This sheet closes the control end of a rail cart. Seen from outside, measure across from the cart's centreline, plus to the right, and up from the common lower edge of all covers.

- Corner panels begin at ±638 mm. The top plate's underside is at 453 mm.
- M8 threads in the frame: ±617 at heights 30, 260 and 415, and ±250 at 415.
- A control drawer pulls straight out through the sheet. With its slides it is 728 mm wide, and it reaches from 70 to 280 mm in height. The knob of its slide lever stands out through the sheet and reaches to +365.5 mm.
- A small laser scanner's bracket bolts on above the drawer with two M5 screws at ±25, height 348. Its M12 plug passes through at 0, height 316.
- The welded frame's threads may be some tenths out.
- It must survive workshop knocks and come off for service.
- 20 a year.

The cover has one large opening and otherwise only screw holes, so it is a flat 3 mm sheet of S235, laser-cut and painted. It measures 1,272 x 452 mm, which leaves 2 mm to each corner panel and 1 mm under the top plate.

The drawer's window is 736 x 243 mm with 10 mm corner radii. It gives 4 mm on each side of the slides, 2.5 beside the lever's knob, 18 below the drawer and 15 above. As it is closed all round, the sheet stays one piece, with a band 52 mm high under the drawer.

The band above the window is 157 mm high and carries the scanner's bracket. Two of the M8 screws hold it at ±250 mm, near that load. All seven M8 holes are 9 mm wide to suit the welded frame. Its eighth thread, at -617, 260, stays free; the frame's post still backs the sheet there. The bracket has 5.5 mm holes, and a 16 mm hole passes the plug.

The model, in CadQuery:

```python
"""Front cover, seen from outside. Heights count from 70 mm below its lower edge. With window = False the program makes the rear cover."""

import cadquery as cq

RAIL_TOP = 20  # the cart stands on its wheel flanges; 24 kg/m rails at 1200 inner gauge would reach this high
SKIRT_Z = RAIL_TOP + 50
BODY_TOP = RAIL_TOP + 515
PLATE = 12
SHEET = 3
UNDER = BODY_TOP - PLATE
CLEAR = {3: 3.4, 4: 4.5, 5: 5.5, 6: 6.6, 8: 9, 10: 11, 12: 13.5, 16: 17.5, 20: 22}  # clearance holes
SEAM = 2
END_SEAM_Y = 637
SEAM_SCREW = 20  # from a seam to the screws beside it
TOP_ROW = 485
MID_ROW = 330
LOW_ROW = 100
END_TAB_Y = 250
COVER_TOP = UNDER - 1
WINDOW_Y, WINDOW_Z = 368, (122, 365)
CHARGER_AT, CHARGER_D, CHARGER_SCREWS = (-450, 250), 60, [(u, v) for u in (-35, 35) for v in (-35, 35)]  # charging socket in the rear cover
BRAKE_WINDOW = (140, 90)
BRACKET_Z = 364
BRACKET_SCREW = (25, 54)
SCANNER_PLUG_Z = 22
TREAD_D = 300
AXLE_Z = RAIL_TOP + TREAD_D / 2
WHEEL_Y = 565
SPACER = 30
REDUCER_Y = WHEEL_Y - SPACER
MOTOR_FACE = 255
MOTOR_L = 320
RELEASE_Z = 25


def mirrored(*points):
    return [(s * u, v) for u, v in points for s in (-1, 1)]


END_SCREWS = [*mirrored((END_SEAM_Y - SEAM_SCREW, TOP_ROW), (END_SEAM_Y - SEAM_SCREW, LOW_ROW), (END_TAB_Y, TOP_ROW)), (END_SEAM_Y - SEAM_SCREW, MID_ROW)]
window = True

cover = (
    cq.Workplane("XY")
    .moveTo(0, (SKIRT_Z + COVER_TOP) / 2)
    .rect(2 * END_SEAM_Y - SEAM, COVER_TOP - SKIRT_Z)
    .extrude(SHEET)
    .pushPoints(END_SCREWS)
    .circle(CLEAR[8] / 2)
    .cutBlind(SHEET)
    .pushPoints(mirrored((BRACKET_SCREW[0], BRACKET_Z + BRACKET_SCREW[1])))
    .circle(CLEAR[5] / 2)
    .cutBlind(SHEET)
    .pushPoints([(0, BRACKET_Z + SCANNER_PLUG_Z)])
    .circle(16 / 2)
    .cutBlind(SHEET)
)

if window:
    opening = (
        cq.Workplane("XY", origin=(0, WINDOW_Z[0], 0))
        .box(2 * WINDOW_Y, WINDOW_Z[1] - WINDOW_Z[0], SHEET, centered=(True, False, False))
        .edges("|Z")
        .fillet(10)
    )
else:
    cover = (
        cover.pushPoints([CHARGER_AT])
        .circle(CHARGER_D / 2 + 0.5)
        .cutBlind(SHEET)
        .pushPoints([(CHARGER_AT[0] + u, CHARGER_AT[1] + v) for u, v in CHARGER_SCREWS])
        .circle(CLEAR[5] / 2)
        .cutBlind(SHEET)
    )
    opening = (
        cq.Workplane("XY", origin=(REDUCER_Y - MOTOR_FACE - MOTOR_L - RELEASE_Z, AXLE_Z, 0))
        .box(*BRAKE_WINDOW, SHEET, centered=(True, True, False))
        .edges("|Z")
        .fillet(20)
    )

result = cover.cut(opening)
```
